Six power transistors on a motor drive have to give their heat to a flat aluminium cover floor, and I need the piece that fills the gap. Taking the middle of the group as the datum, they stand in two columns at x = -2.05 and 2.05 mm and three rows at y = -4.4, 0 and 4.4 mm. Their tops are 0.6 mm from the floor, give or take the board's and cover's tolerances. It must not connect them electrically to the cover. The cover comes off for service, and the piece should stay on it. One per drive, 2,000 drives a year.

The gap varies with the tolerances of two parts, so a hard spacer would either miss some transistors or press on the board. A soft, ceramic-filled silicone conducts heat, insulates and takes up the difference.

The pad is 0.8 mm thick, so closing the cover squeezes it by a quarter, to 0.6 mm, and it still touches if the gap comes out a little larger. It measures 8 by 12.5 mm, which reaches about 1.9 mm past the outer transistors' centres on every side. One piece over all six is quicker to place than six small ones.

It is cut from self-adhesive strip on a steel-rule die. The adhesive face goes on the cover, so the pad comes away with it. The 1.5 mm corner radii leave no sharp corner to lift.

The model, in OpenSCAD:

```openscad
// Thermal pad.

$fn = 96;

pad_size = [8.0, 12.5, 0.8];
pad_corner = 1.5;

module rounded_rectangle(size, r) {
    offset(r = r)
        square([size[0] - 2 * r, size[1] - 2 * r], center = true);
}

linear_extrude(height = pad_size[2])
    rounded_rectangle(pad_size, pad_corner);
```
